The outer side of a robot's elbow needs a skin that can be taken off while the forearm stays on. From the elbow's axis z, with x toward the forearm and y away from the side to which it folds, the frame below has a round foot of 62 mm at x = -125 to -119, a rib whose face lies at y = 24 with clearance holes for M2.5 at x = -100 and -52, z = 10, and a cup 67.2 mm across round the axis, through which a 62 mm motor housing passes. The upper arm's skin ends at x = -124.5 and this link turns against it; the forearm's two sides straddle the elbow at z = ±31.8, and a second half closes the skin at y = 0 and can hold threads. Per year: 120.

The forearm's sides trap anything that parts along z. So this half parts at y = 0 and slides straight out along y from between them.

The mould opens the same way, and so do the two screws, so their countersunk holes are moulded in. They pass through the frame's rib and pull this half against the other one, with flush heads. The material is ABS, 2 mm thick and painted.

Round the axis the skin becomes half a drum of 36 mm radius and 31 mm half height. That leaves 0.4 mm over the cup and 0.8 mm to the forearm's sides. Its end faces have a 64 mm opening, so the motor housing passes with 1 mm to spare. Toward the upper arm it ends at x = -124, with a gap of 0.5 mm, and just inside a rib of 62.4 mm bore sits over the frame's foot and keeps the two skins in line.

CAD program (build123d, mm):

```python
"""Elbow outer shell."""

import math
from bisect import bisect
from collections import namedtuple
from itertools import accumulate
from types import SimpleNamespace
from build123d import *

EAST = (1, 0, 0)
NORTH = (0, 1, 0)
PITCH = {2: 0.4, 2.5: 0.45, 3: 0.5, 4: 0.7, 5: 0.8, 6: 1, 8: 1.25, 10: 1.5, 16: 1.5}
CLEARANCE = {2: 2.4, 2.5: 2.9, 3: 3.4, 4: 4.5, 5: 5.5, 6: 6.6, 8: 9, 10: 11}
LEAD_IN = 0.3
DRAFT, LEAN, SHUT_OFF = 0.6, 1.2, 3  # degrees, on mouldings: plain walls and ribs, sculpted walls, and where steel shuts on steel
SHEET_SINK = 1
UPPER_ARM = 345
UPPER_SEAM = 221
SHELL = 2
SHELL_SCREW = 2.5
ELBOW_R = 36
ELBOW_HALF = 31
POST_CORES = (37, 26)  # how deep the two posts in the elbow are cored
SCOOP = [(-112, -60, 0), (-46, -4.5, 18), (9.5, -60, 0)]  # the forearm folds into it; it runs out along the drum
ELBOW_ROWS = [(UPPER_SEAM - UPPER_ARM, -36.5, 36.5, -37.5, 37.5, 2.1), (-95, -34.5, 36, -36.7, 36.7, 2.3), (-72, -33, 35.5, -35, 35, 2.7), (-54, -31, 35.5, -32, 32, 4.2),
              (-40, -30, 35.3, -30.7, 30.7, 6), (-14, -28, 32, -30.5, 30.5, 8)]
J2_FACE = 38
J4_FACE = 33
J7_FACE = 28.5
SPAR_D = 68
LARGE = SimpleNamespace(name="Large", size=20, ratio=160, kind="full-length", od=72, length=70, circle=64, screw=4, bolts=(30, 90, 150, 210, 270, 330), flange=46, flange_t=8, flange_circle=36,
                        nose=2, ring_end=22, spline_end=32, cup=51, stator=56, bore=36, shaft=15, bearing=21, shaft_bore=11, seal=(14, 20), tube=10, tube_bore=8, board="Large", tie=55,
                        rated=49, peak=80, speed=150, watts=200, motor_torque=0.41, brake_torque=0.45, gear_limits=(49, 92))
MEDIUM = SimpleNamespace(name="Medium", size=17, ratio=120, kind="short", od=62, length=57, circle=54, screw=3, bolts=LARGE.bolts, flange=39, flange_t=8.5, flange_circle=30,
                         nose=2.5, ring_end=13, spline_end=21, cup=43, stator=48, bore=29, shaft=12, bearing=18, shaft_bore=9, seal=(10, 14), tube=8, tube_bore=6.5, board="Large", tie=40,
                         rated=20, peak=37, speed=180, watts=120, motor_torque=0.23, brake_torque=0.28, gear_limits=(27, 37))


def slope(degrees):
    return math.tan(math.radians(degrees))


def section(x, y0, y1, low, high, n, rake):
    """Half an outline across X at x, from the height low to its crown. n: 2 an ellipse, 6 nearly square. Its sides lean in, and its crown lies rake degrees further along X."""
    y, half, tall, turns = (y0 + y1) / 2, (y1 - y0) / 2, high - low, [k * math.pi / 400 for k in range(401)]
    lean, ahead, rise = slope(LEAN) * abs(tall), slope(rake) * abs(tall), [math.sin(t) ** (2 / n) if 0 < k < 400 else 0 for k, t in enumerate(turns)]
    fine = [Vector(x + ahead * r, y + (half - lean * r) * math.copysign(abs(math.cos(t)) ** (2 / n), math.cos(t)), low + tall * r) for t, r in zip(turns, rise)]
    run = [0, *accumulate((b - a).length for a, b in zip(fine, fine[1:]))]
    spots = [(bisect(run, s := run[-1] * k / 14) - 1, s) for k in range(1, 14)]
    points = [fine[0], *(fine[i] + (fine[i + 1] - fine[i]) * ((s - run[i]) / (run[i + 1] - run[i])) for i, s in spots), fine[-1]]
    ways = [Vector(way * ahead, -lean, way * tall).normalized() * (run[-1] / 14) for way in (1, -1)]
    return Wire([Edge.make_spline(points, ways, parameters=list(range(15)), scale=False), Edge.make_line(points[-1], points[0])])


def even(rows, count, span=5):
    """Rows at even steps, on curves that pass through the given ones and never overshoot them. The first span columns are lengths."""
    steps = [math.dist(a[:span], b[:span]) for a, b in zip(rows, rows[1:])]
    rates = [[(v - u) / h for u, v in zip(a, b)] for a, b, h in zip(rows, rows[1:], steps)]
    slopes = [rates[0], *([2 * p * q / (p + q) if p * q > 0 else 0 for p, q in zip(a, b)] for a, b in zip(rates, rates[1:])), rates[-1]]
    out = []
    for i in range(count):
        s, k = i * sum(steps) / (count - 1), 0
        while k < len(steps) - 1 and s > steps[k]:
            s, k = s - steps[k], k + 1
        t, h = s / steps[k], steps[k]
        out.append([(1 + 2 * t) * (1 - t) ** 2 * a + t * (1 - t) ** 2 * h * p + t * t * (3 - 2 * t) * b + t * t * (t - 1) * h * q for a, b, p, q in zip(rows[k], rows[k + 1], slopes[k], slopes[k + 1])])
    return out


def barrel(row, depth):
    """Rows that round an end off about Z, from its tip inward."""
    x, y0, y1, z0, z1, n = row
    y = (y0 + y1) / 2
    return [(x + depth * (1 - math.sqrt(1 - f * f)), y + (y0 - y) * f, y + (y1 - y) * f, z0 * (1 - 0.2 * (1 - f) ** 2), z1 * (1 - 0.2 * (1 - f) ** 2), n) for f in (0.12, 0.25, 0.4, 0.55, 0.7, 0.82, 0.92, 0.98, 1)]


def hull(rows, side, wall=0, start=None, end=None, count=22, plane=Plane.XY):
    """The upper (side 1) or lower half of a smooth solid along X through rows; it reaches a little past z = 0. With wall: the room inside it, which runs past open ends.
    start, end: the radius of a barrel that closes that end, or 0 for a flat wall."""
    if wall:
        rate = lambda k, i: (rows[min(k + 1, len(rows) - 1)][i] - rows[max(k - 1, 0)][i]) / (rows[min(k + 1, len(rows) - 1)][0] - rows[max(k - 1, 0)][0])
        rows = [(r[0], *(r[i] + wall * math.hypot(1, rate(k, i)) * (1 if i % 2 else -1) for i in range(1, 5)), r[5]) for k, r in enumerate(rows)]
        rows = [(rows[0][0] + (-3 if start is None else wall), *rows[0][1:]), *rows[1:-1], (rows[-1][0] - (-3 if end is None else wall), *rows[-1][1:])]
    rows = even([*(barrel(rows[0], start - wall) if start else rows[:1]), *rows[1:-1], *(barrel(rows[-1], wall - end)[::-1] if end else rows[-1:])], count)
    first, last = (SHUT_OFF if wall and closed is None else DRAFT for closed in (start, end))
    rake = lambda x: first - (first + last) * (x - rows[0][0]) / (rows[-1][0] - rows[0][0])
    return Solid.make_loft([plane * section(x, y0, y1, -side * (1 if wall else 0.5), z1 if side > 0 else z0, n, rake(x)) for x, y0, y1, z0, z1, n in rows])


def outline(corners):
    """A face through corners (x, y, radius); the radius may be left off."""
    points, edges, ends = [Vector(*c[:2]) for c in corners], [], []
    for k, corner in enumerate(corners):
        p, r = points[k], corner[2] if len(corner) > 2 else 0
        a, b = (points[k - 1] - p).normalized(), (points[(k + 1) % len(points)] - p).normalized()
        half = math.radians(a.get_angle(b)) / 2
        ends.append((p + a * (r / math.tan(half)), p + b * (r / math.tan(half))))
        if r:
            edges.append(Edge.make_three_point_arc(ends[-1][0], p + (a + b).normalized() * (r / math.sin(half) - r), ends[-1][1]))
    edges += [Edge.make_line(ends[k - 1][1], ends[k][0]) for k in range(len(ends)) if (ends[k - 1][1] - ends[k][0]).length > 1e-6]
    face = Face(Wire(edges))
    return face if face.normal_at().Z > 0 else -face


def drawn_in(corners, by):
    """The corners of an outline that lies so far inside this one."""
    points, out = [Vector(*c[:2]) for c in corners], []
    way = math.copysign(1, sum(points[k - 1].cross(p).Z for k, p in enumerate(points)))
    for k, (p, corner) in enumerate(zip(points, corners)):
        a, b = ((v - u).normalized().rotate(Axis.Z, 90 * way) for u, v in ((points[k - 1], p), (p, points[(k + 1) % len(points)])))
        q, r = p + (a + b) * (by / (1 + a.dot(b))), sum(corner[2:])
        out.append((q.X, q.Y, r and r - by * math.copysign(1, a.cross(b).Z * way)))
    return out


def tapered(corners, low, high, plane=Plane.XY, angle=DRAFT, true_at=None):
    """A prism with draft: it narrows from low to high, and has the corners' size at true_at, or else at low."""
    inset = lambda z: slope(angle) * (z - (low if true_at is None else true_at)) * math.copysign(1, high - low)
    return Solid.make_loft([plane.offset(z) * outline(drawn_in(corners, inset(z))).outer_wire() for z in (low, high)], ruled=True)


def boss(d, low, high, plane=Plane.XY, at=(0, 0), angle=DRAFT):
    """A round boss or hole with draft: d across at low, and wider toward high."""
    return Solid.make_cone(d / 2, d / 2 + slope(angle) * abs(high - low), abs(high - low), Plane(plane.from_local_coords((*at, low)), plane.x_dir, plane.z_dir * math.copysign(1, high - low)))


def frame(x, y, r=0):
    return [(x[0], y[0], r), (x[1], y[0], r), (x[1], y[1], r), (x[0], y[1], r)]


def prism(face, low, high, plane=Plane.XY):
    """A face of the XY plane, laid on plane and drawn out from low to high along its normal."""
    return Solid.extrude(plane.offset(low) * face, plane.z_dir * (high - low))


def rod(d, low, high, plane=Plane.XY, at=(0, 0)):
    return Solid.make_cylinder(d / 2, high - low, Plane(plane.from_local_coords((*at, low)), plane.x_dir, plane.z_dir))


def turned(profile, plane=Plane.XY):
    """A solid of revolution about the plane's normal, through corners (radius, height)."""
    return plane * Solid.revolve(Plane.XZ * outline(profile), 360, Axis.Z)


def oblong(x, y, r):
    return outline(frame(x, y, r))


def cutter(bore):
    r, deep = bore.d / 2, bore.depth
    if bore.kind == "sunk":
        head, r = 1.12 * bore.d, CLEARANCE[bore.d] / 2
        side = [(head, 0), (r, head - r), (r, deep)]
    elif bore.kind == "let-in":
        side = [(r + SHEET_SINK, 0), (r, SHEET_SINK), (r, deep)]
    elif bore.kind == "tapped" and bore.blind:
        core = r - PITCH[bore.d] / 2
        side = [(r, 0), (r, deep), (core, deep), (core, deep + 2.5 * PITCH[bore.d])]
    elif bore.kind in ("seat", "reamed"):
        side = [(r + LEAD_IN, 0), (r, LEAD_IN), (r, deep)]
    elif bore.kind == "pointed":
        side = [(r, 0), (r, deep), (r / 2, deep + 0.3 * r)]
    elif bore.kind == "run-out":
        side = [(r, 0), (r, deep), (r / 10, deep + r / 3)]
    else:
        side = [(r, 0), (r, deep)]
    return turned([(0, 0), *side, (0, side[-1][1])], Plane(bore.at, z_dir=bore.along))


def cut(*tools):
    add([t for tool in tools for t in tool.solids()], mode=Mode.SUBTRACT)


def drill(holes):
    for kind in (True, False):
        if some := [cutter(b) for b in holes if (b.kind == "seat") == kind]:
            cut(*some)


Moulding = namedtuple("Moulding", "outside beyond room ribs lips windows notches pockets", defaults=(None, (), (), (), (), ()))
RIB, FAR = 1.4, 2000


def less(shape, *tools):
    for tool in tools:
        shape = Part(shape.solids()) - tool
    return shape


def common(shape, other):
    return Part((shape & other).solids())


def joined(*shapes):
    return Part() + [s for shape in shapes for s in shape.solids()]


def behind(side=1, plane=Plane.XY):
    """All that lies on the other side of a plane."""
    return prism(oblong((-FAR, FAR), (-FAR, FAR), 0), *sorted((0, -side * FAR)), plane)


RECESS = 1
CHEEK_T = 4.5
CHEEKS = {"Shoulder": J2_FACE - RECESS, "Elbow": J4_FACE - RECESS, "Tool": J7_FACE - RECESS}  # inner face of each fork, on the output's side
FOOT_D = {"Shoulder": 59, "Elbow": 62, "Wrist": 53}
PILLAR_X = (-52, -39.5)
PILLAR_Y = (16.5, 25)
ELBOW_RIB = (19.5, 24)
Fixing = namedtuple("Fixing", "at out stand length")
FIXINGS = {"Upper arm": lambda s: [Fixing((x, 0, s * SPAR_D / 2), (0, 0, s), length - 2.5, length) for x, length in ((96, 12), (154, 8))],
           "Elbow": lambda s: [Fixing((x, ELBOW_RIB[1], 10), NORTH, stand, 20) for x, stand in ((-100, 10.2), (-52, 11.3))] * (s > 0),
           "Forearm": lambda s: [Fixing((30, y, s * (CHEEKS["Elbow"] + CHEEK_T)), (0, 0, s), 3.7, 8) for y in (-8.5, 8.5)],
           "Wrist": lambda s: [Fixing((sum(PILLAR_X) / 2, k * PILLAR_Y[1], 8 * s), (0, k, 0), 4.8, 8) for k in (-1, 1)]}
ACROSS = Plane((0, 0, 0), x_dir=EAST, z_dir=NORTH)


def wedge(half, side, plane=Plane.XY):
    """Two faces across Y that lean in from the parting."""
    return tapered(frame((-200, 200), (-half, half)), -2 * side, 60 * side, plane, true_at=0)


def saddle(d, x, side, plane=Plane.XY):
    """A rib that sits on a round part of diameter d."""
    return less(tapered(frame((x - RIB / 2, x + RIB / 2), (-60, 60)), 60 * side, -2 * side, plane, true_at=8 * side), rod(d, x - 2, x + 2, Plane.YZ))


def screw_bosses(link, side):
    return [boss(6.4, 0, f.stand + 3, Plane(f.at, z_dir=f.out)) for f in FIXINGS[link](side)]


def countersinks(link, side):
    head, r = 1.12 * SHELL_SCREW, CLEARANCE[SHELL_SCREW] / 2
    return [turned([(0, -1), (r, -1), (r, f.stand + r - head), (head, f.stand), (head + 0.1, f.stand + 4), (0, f.stand + 4)], Plane(f.at, z_dir=f.out)) for f in FIXINGS[link](side)]


def elbow_inserts():
    """The outer half's screws pass through the bracket's rib into posts of the inner half."""
    return [Plane((f.at[0], ELBOW_RIB[0], f.at[2]), z_dir=NORTH) for f in FIXINGS["Elbow"](1)]


def elbow_moulding(side):
    def body(wall=0):
        arm = hull([(x, -z1, -z0, y0, y1, n) for x, y0, y1, z0, z1, n in ELBOW_ROWS], side, wall, end=0, plane=ACROSS)
        drum = common(rod(2 * (ELBOW_R - wall), -50, 50, Plane(Rot(Z=-90 * side))), wedge(ELBOW_HALF - wall, side, ACROSS))
        return joined(less(arm, prism(outline(drawn_in(SCOOP, -wall)), -50, 50)), drum)
    posts = elbow_inserts() * (side < 0)
    ribs = [saddle(FOOT_D["Elbow"] + 0.4, ELBOW_ROWS[0][0] + 3, side, ACROSS), *screw_bosses("Elbow", side), *(boss(5.6, 0, -60, place) for place in posts)]
    holes = [turned([(0, 1), (1.75, 1), (1.75, -6), (1.4, -deep), (0, -deep)], place) for place, deep in zip(posts, POST_CORES)]  # for the inserts
    return Moulding(body(), behind(side, ACROSS), body(SHELL), [less(rib, *holes) for rib in ribs], [less(boss(5.6, 0, -ELBOW_RIB[0], place), *holes) for place in posts],
                    countersinks("Elbow", side), [rod(MEDIUM.od + 2, -50, 50)])


side = 1
m = elbow_moulding(side)
holes = ()

with BuildPart() as part:
    add(m.outside)
    if m.room:
        cut(less(m.room, *m.ribs))
    cut(m.beyond)
    for lip in m.lips:
        add(lip)
    for opening in (*m.windows, *m.notches, *(pocket for pocket, _ in m.pockets)):
        cut(opening)
    drill(holes)

result = part.part
```
